Design the outer one of two links that join a prosthetic knee's head to its shank. Distances y run outward from the leg's mid-plane.

- Top: the knee shaft, 9.96 mm to y 32.3, then 6 mm to y 37.1, with an M4 thread in its end. The link turns about 100 degrees on it. The head's thrust washer ends at y 22.45.
- Bottom: a parallel axle 42.2 mm away, 9.96 mm in diameter, ending at y 34 with an M4 thread. The link must hold it fast, so that both links swing together.
- The frame's bush flange round that axle ends at y 28.95.
- Pull along the link: up to 4.5 kN.
- Nothing beyond y 42. Ten a year, indoors.

The frame's flange keeps the plate outside y 29, while the head's washer ends at 22.45. So I mill an 8 mm plate of 7075-T6 with a round boss at the top that reaches 6.5 mm inward and stops 0.05 mm from the washer. The boss gives room for a PTFE-lined bush 10 mm long; 4,500 N on 10 × 10 mm is 45 MPa.

A 6.2 mm hole carries on outward for the shaft's thin end, and a screw head wider than the hole keeps the link on. At the bottom the axle is pressed 5 mm deep into a 9.93 mm socket, and a countersunk M4 draws it home.

The section through that socket is the smallest, about 83 mm², and sees 54 MPa in plain tension. The pull is off-centre, though: the middle of the bush lies at y 27.5, 5.75 mm inside the middle of this section. That bends it with up to 26 N m, which adds about 257 MPa at the inner face. The sum, some 310 MPa, is two thirds of the 470 MPa or so at which 7075-T6 yields, so the section bears a single pull. Fatigue is still open, because walking repeats the pull. At 4.5 kN each time, the stress would swing 155 MPa either way about a mean of 155 MPa. Smooth 7075-T6 endures only some 160 MPa either way about zero, and less about such a mean or at the edge of a socket. So nobody walks on this link until samples, with axle and bush fitted, have borne three million pulls at the highest force of walking. If they crack, I make the same shape in 17-4PH steel and repeat the test. The plate is 19 mm wide with round ends, and its outer edges are rounded 1.5 mm.

CAD program (CadQuery, mm):

```python
"""Front link. Its lower socket is bored to suit the front axle, which is pressed in.
z = 0 is the plate's inner face, at y 29 from the leg's mid-plane, and z points outward; x runs from the knee shaft down to the axle."""

from math import dist
import cadquery as cq

KNEE = (9, 495)  # knee shaft, top of the front links
FRONT_PIVOT = (13, 453)
SHAFT_D = 10
PLAY = 0.04
PRESS = 0.03
LEAD_IN = 0.4
BUSH_WALL = 1
LINK_T = 8
LINK_R = 9.5
LINK_EDGE_R = 1.5
LINK_BOSS = 6.5
LINK_SOCKET = 5
LINK_HOLE = 6.2
KNEE_BUSH_L = 10
ENCODER_SCREWS = (14, 21)  # down the inner link from the knee shaft
FRONT_LINK_L = dist(KNEE, FRONT_PIVOT)

encoder = False

# plate and knee boss
link = (
    cq.Workplane("XY")
    .center(FRONT_LINK_L / 2, 0)
    .slot2D(FRONT_LINK_L + 2 * LINK_R, 2 * LINK_R)
    .extrude(LINK_T)
    .faces(">Z").edges().fillet(LINK_EDGE_R)
    .union(cq.Workplane("XY").circle(LINK_R).extrude(-LINK_BOSS))
)

# seat for the knee bush
link = (
    link.copyWorkplane(cq.Workplane("XY", origin=(0, 0, -LINK_BOSS)))
    .circle(SHAFT_D / 2 + BUSH_WALL)
    .cutBlind(KNEE_BUSH_L)
    .faces("<Z").edges(cq.selectors.RadiusNthSelector(0)).chamfer(LEAD_IN)
)

# socket for the front axle
link = (
    link.copyWorkplane(cq.Workplane("XY", origin=(FRONT_LINK_L, 0, 0)))
    .circle(round(SHAFT_D - PLAY - PRESS, 2) / 2)
    .cutBlind(LINK_SOCKET)
    .edges(cq.selectors.NearestToPointSelector((FRONT_LINK_L, 0, 0))).chamfer(0.3)
)

# screw holes from the outer face
link = (
    link.copyWorkplane(cq.Workplane("XY", origin=(0, 0, LINK_T)))
    .hole(LINK_HOLE)
    .copyWorkplane(cq.Workplane("XY", origin=(FRONT_LINK_L, 0, LINK_T)))
    .cskHole(4.5, 9, 90)
)
if encoder:
    link = (
        link.copyWorkplane(cq.Workplane("XY", origin=(0, 0, LINK_T)))
        .pushPoints([(x, 0) for x in ENCODER_SCREWS])
        .hole(2.5, LINK_T)
    )

result = link
```
